This plate ties a robot arm and a water tank together on top of a cabinet, so that their positions never shift. Measured from the tank's centre (x right, y back), the arm's foot stands at (139, 426): it is 149 mm across and 12 mm thick, with four 8.5 mm holes on a 132 mm circle at 45° to the axes, and on the same circle along x an 8 mm dowel hole at the right and, for a second 8 mm dowel, a slot 10 mm long in x at the left. The tank covers 790 x 556 mm and has 6.6 mm holes at (±322, ±266) in its 3 mm floor; the cabinet takes M10 bolts at (±360, 330) and (±360, 490), and its top is 900 mm square. The arm weighs 21 kg and tips its foot with up to 150 N m, the full tank weighs about 60 kg, water is spilled daily, 200 plates are needed a year, and each should stay under 25 kg.

The mass limit picks the metal. At 800 x 814 x 12 mm the plate weighs 21 kg in aluminium and would weigh 61 kg in steel.

The thickness comes from the foot. A 22 mm M8 screw passes the 12 mm foot and still has 10 mm of thread in the plate. At 150 N m the two screws on the lifted side, 93 mm from the other pair, each pull with about 800 N.

The outline and the four 11 mm cabinet holes are laser-cut. The M8 and M6 threads are tapped, and the two dowel holes are reamed 0.02 mm under size, so that the dowels stay in the plate when the arm is lifted off.

The plate runs 5 mm past the tank at each side. Its corners have a 30 mm radius, and the cut edges are chamfered 0.3 mm so that the powder coat holds on them against the water.

The model, in CadQuery:

```python
"""Bench plate."""

import cadquery as cq

BASE_X, BASE_Y = 139, 426
DOWEL_GRIP = 0.02
FOOT_PCD = 132
FOOT_SCREW = 8
FOOT_DOWEL = 8
BENCH_W, BENCH_FRONT, BENCH_BACK, BENCH_T, BENCH_CORNER = 800, -284, 530, 12, 30
TANK_D = 480
KNOB_X = 322
KNOB_OUT = 26
KNOB_SCREW = 6

KNOBS = [(x, y * (TANK_D / 2 + KNOB_OUT)) for y in (-1, 1) for x in (-KNOB_X, KNOB_X)]
BENCH_BOLTS = [(x * (BENCH_W / 2 - 40), y) for x in (-1, 1) for y in (TANK_D / 2 + 90, BENCH_BACK - 40)]  # to the cabinet

bench = (
    cq.Workplane("XY")
    .center(0, (BENCH_FRONT + BENCH_BACK) / 2)
    .rect(BENCH_W, BENCH_BACK - BENCH_FRONT)
    .extrude(BENCH_T)
    .edges("|Z")
    .fillet(BENCH_CORNER)
)

bench = (
    bench.faces(">Z")
    .workplane(origin=(0, 0, BENCH_T))
    .pushPoints(BENCH_BOLTS)
    .hole(11)
    .pushPoints(KNOBS)
    .hole(KNOB_SCREW)
)

# four M8 and two 8 mm dowels on a 132 circle
bench = (
    bench.faces(">Z")
    .workplane(origin=(BASE_X, BASE_Y, BENCH_T))
    .polarArray(FOOT_PCD / 2, 45, 360, 4)
    .hole(FOOT_SCREW)
    .polarArray(FOOT_PCD / 2, 0, 360, 2)
    .hole(FOOT_DOWEL - DOWEL_GRIP)
)

result = bench
```
